- Turns the steered wheel of a driverless truck through a ring gear of 90 teeth, module 2.5, 20° pressure angle.
- The ratio is 4.5:1 and the centre distance 137.5 mm.
- Datum: the shoulder of the reducer's shaft, measuring down the shaft.
- Shaft: 20 mm across, ending at 31.5 mm; shoulder 25 mm across. A 6 x 6 key lies from 2 to 30 mm.
- An M6 screw in the shaft's end holds a washer 25 mm across.
- The ring gear's teeth lie from 1 to 19 mm.
- Torque: 56 N m rated and 100 N m peak, in both directions, mostly over the same few teeth.
- Greased, indoors; 400 a year.

The ratio fixes 20 teeth, with a pitch diameter of 50 mm. The tooth force is 2.2 kN rated and 4 kN at peak. Over 18 mm of contact that presses the flanks to about 820 MPa, and 1,100 MPa at peak, too much for steel that is only quenched and tempered. So the blank is 42CrMo4, hobbed and then induction hardened to 54 HRC, 1 mm deep. The bore is ground afterwards, because hardening moves it.

The teeth are 20 mm wide, 1 mm past the ring gear at each end, so a small error in height costs no contact. They are cut 0.15 mm thin, to give some backlash.

Below them a plain 38 mm hub carries the bore on to 32 mm in all, so the whole key bears. That is 0.5 mm more than the shaft, so the washer clamps the pinion against the shoulder.

CAD program (CadQuery, mm):

```python
"""Pinion. The shoulder of the reducer's shaft is at z = 290, and the shaft runs down from it, toward -Z."""

import math
import cadquery as cq

MODULE = 2.5
PINION_TEETH = 20
BACKLASH = 0.15
PINION_Z = 258
GEAR_Z = 271
GEAR_W = 18


def sin(degrees):
    return math.sin(math.radians(degrees))


def cos(degrees):
    return math.cos(math.radians(degrees))


def tan(degrees):
    return math.tan(math.radians(degrees))


def teeth(count, z0, z1):
    """What a 20 degree hob leaves of a gear blank, with a tooth on +X."""
    pitch, round_r = MODULE * count / 2, 0.38 * MODULE
    base, half = pitch * cos(20), (math.pi * MODULE / 2 - BACKLASH) / 2
    drop = 1.25 * MODULE - round_r
    aside = half + drop * tan(20) + round_r / cos(20)
    root = []
    for lean in (0, 25, 45, 60, 70):
        slid = drop * tan(lean)
        u, v = pitch - drop - round_r * cos(lean), -slid - round_r * sin(lean)
        root.append((math.hypot(u, v), math.atan2(v, u) + (aside + slid) / pitch))

    def involute(r):
        return math.sqrt((r / base) ** 2 - 1) - math.acos(base / r)

    def at(r, a):
        return r * math.cos(a), r * math.sin(a)

    radii = [root[-1][0] + (pitch + 1.1 * MODULE - root[-1][0]) * k / 5 for k in range(1, 6)]
    flank_points = root + [(r, half / pitch + involute(pitch) - involute(r)) for r in radii]
    step = 2 * math.pi / count
    root_r, root_a = root[0]
    profile = cq.Workplane("XY", origin=(0, 0, z0)).moveTo(*at(root_r, -root_a))
    for k in range(count):
        rise = [at(r, k * step - a) for r, a in flank_points]
        fall = [at(r, k * step + a) for r, a in reversed(flank_points)]
        profile = (
            profile.spline(rise[1:], includeCurrent=True)
            .lineTo(*fall[0])
            .spline(fall[1:], includeCurrent=True)
            .lineTo(*at(root_r, (k + 1) * step - root_a))
        )
    return profile.close().extrude(z1 - z0)


def rim(count):
    return MODULE * (count + 2) / 2


def bored(d, z0, z1):
    """Profile of a bore with chamfered mouths, from the top down."""
    return (d / 2 + 0.6, z1), (d / 2, z1 - 0.6), (d / 2, z0 + 0.6), (d / 2 + 0.6, z0)


GEAR_TOP = GEAR_Z + GEAR_W
PINION_BORE, KEY_W, KEY_TO = 20, 6, 12.8  # DIN 6885 keyway


def pinion_blank(bore=PINION_BORE):
    return [
        (18.5, PINION_Z),
        (19, PINION_Z + 0.5),
        (19, GEAR_Z - 1),
        (rim(PINION_TEETH), GEAR_Z - 1),
        (rim(PINION_TEETH), GEAR_TOP + 1),
        *bored(bore, PINION_Z, GEAR_TOP + 1),
    ]


keyway = cq.Workplane("XY", origin=(0, 0, PINION_Z)).box(
    KEY_TO, KEY_W, GEAR_TOP + 1 - PINION_Z, centered=(False, True, False)
)

pinion = (
    cq.Workplane("XZ")
    .polyline(pinion_blank())
    .close()
    .revolve(360, (0, 0, 0), (0, 1, 0))
    .intersect(teeth(PINION_TEETH, PINION_Z, GEAR_TOP + 1))
    .cut(keyway)
)

result = pinion
```
